- Carries a modem behind the control board in a sealed, dry can with a 120 mm bore. 50 a year.
- Datum: the can's axis, with y upward in the board's plane.
- Four M3 pillars, 5.5 across flats, stand on a 52 mm circle at 45°, and M3 screws hold the part on them.
- The modem is 44 × 20 × 16, weighs 22 g and gives off 3 W. Its flange is 2 thick and 60 long, with two holes 52 apart for M3 × 5 screws. It sits on the far side from the board.
- A power plug, 15.6 × 8.2, centred at (0, −8), and two bundles of wires at (±8, 8) pass through to the board. The plug is pulled at service.
- Cables need room to pass round the outside.

Plug and wires claim the middle, so the modem has to sit beside them. An opening of 36 mm, centred 3 mm above the axis, clears the plug's corners by 1 mm and takes both wire bundles. It leaves more than 4 mm of metal to the nearest pillar hole.

The modem goes below it, at y −33. Its far corners then lie 48.4 mm from the axis, which sets the disc at 100 mm across. That leaves 10 mm all round for cables.

The disc is cut by laser from 3 mm 5052 sheet. A modem of 22 g would need less, but the M3 × 5 screws pass a 2 mm flange and have 3 mm left. At this thickness they hold in tapped holes, with no nuts to hold inside a crowded stack. Aluminium also spreads the modem's 3 W. The sheet stays flat and uncoated, as the can is dry.

The model, in build123d:

```python
"""Modem tray."""

from build123d import *

CLEAR = {2: 2.4, 3: 3.4, 4: 4.5, 5: 5.5, 6: 6.6, 8: 9}
UP = (0, 0, 1)
PILLAR_R = 26
TRAY_T = 3
TRAY_D, TRAY_WAY_D, TRAY_WAY = 100, 36, (0, 3)
MODEM_HOLES = 52
MODEM_Y = -33
MODEM_TAPS = [(i * MODEM_HOLES / 2, MODEM_Y) for i in (-1, 1)]


def tray_outline():
    with BuildSketch() as sketch:
        Circle(TRAY_D / 2)
        with PolarLocations(PILLAR_R, 4, 45):
            Circle(CLEAR[3] / 2, mode=Mode.SUBTRACT)
        with Locations(TRAY_WAY):
            Circle(TRAY_WAY_D / 2, mode=Mode.SUBTRACT)
    return sketch.sketch


with BuildPart() as tray:
    extrude(tray_outline(), TRAY_T, UP)
    with Locations(*MODEM_TAPS):
        Hole(3 / 2)

result = tray.part
```
